A robot's welding torch is pushed into its clamp from behind. If the clamp's pinch screw works loose, the torch could slide out backwards again. Please design a simple keeper against that.

Measure forward from the clamp's front face; the clamp's bore is 62. The torch body, also 62 across, runs on to 62 mm ahead, then steps down to a 54 thread. It has a groove, 60.8 across, from 31 to 38. A nut starts at 64. The keeper goes on over the front end by hand once the torch is in place, and must come off again without damage to the body.

It has to hold 40 N, which covers the torch's weight. Sliding back by up to 25 mm before it catches is acceptable. There is spatter about. We build 1,000 torches a year.

It must open to go on, spring shut and then resist a push in one direction only. Acetal is springy enough, and a turned ring with a 3 mm slit does it without a separate fastener.

The ring is 62 inside and 69 outside, so it cannot enter the clamp's bore. Inside is a rib of 61, only 0.5 high. To pass the body the ring has to grow by 1 mm in diameter, about 3 mm at the slit.

The rib's rear side is a ramp 2 long, which lifts it over the body as it is pushed on. Its front side is square and lies 0.2 from the groove's wall. That face takes the load: 40 N on a ledge of about 90 mm² is under 0.5 MPa.

The ring lies from 22 to 47 ahead of the clamp, so a loose torch slips 22 mm and stops.

The part in FreeCAD (millimetres):

```python
"""Torch band. z runs forward along the torch, and the clamp's front face lies on z = 136."""

import FreeCAD as App
import Part
from FreeCAD import Vector


def turned(profile):
    """A round piece from (diameter, z) points."""
    points = [Vector(d / 2, 0, z) for d, z in profile]
    face = Part.Face(Part.makePolygon(points + points[:1]))
    return face.revolve(Vector(0, 0, 0), Vector(0, 0, 1), 360)


GRIP_D = 62
BAND_GROOVE = (167, 174)
BAND_PROFILE = (
    [(67, 158), (69, 159), (69, 182), (67, 183)],
    [(GRIP_D + 1, 158), (GRIP_D, 159), (GRIP_D, BAND_GROOVE[0]), (GRIP_D - 1, BAND_GROOVE[0] + 2), (GRIP_D - 1, BAND_GROOVE[1] - 0.2), (GRIP_D, BAND_GROOVE[1] - 0.2), (GRIP_D, 183)],
)
RING_SLIT = 3

outside, inside = BAND_PROFILE
start, end = outside[0][1], outside[-1][1]

ring = turned(outside + inside[::-1])
slit = Part.makeBox(RING_SLIT, 50, end - start, Vector(-RING_SLIT / 2, 0, start))

result = ring.cut(slit)
Part.show(result)
```
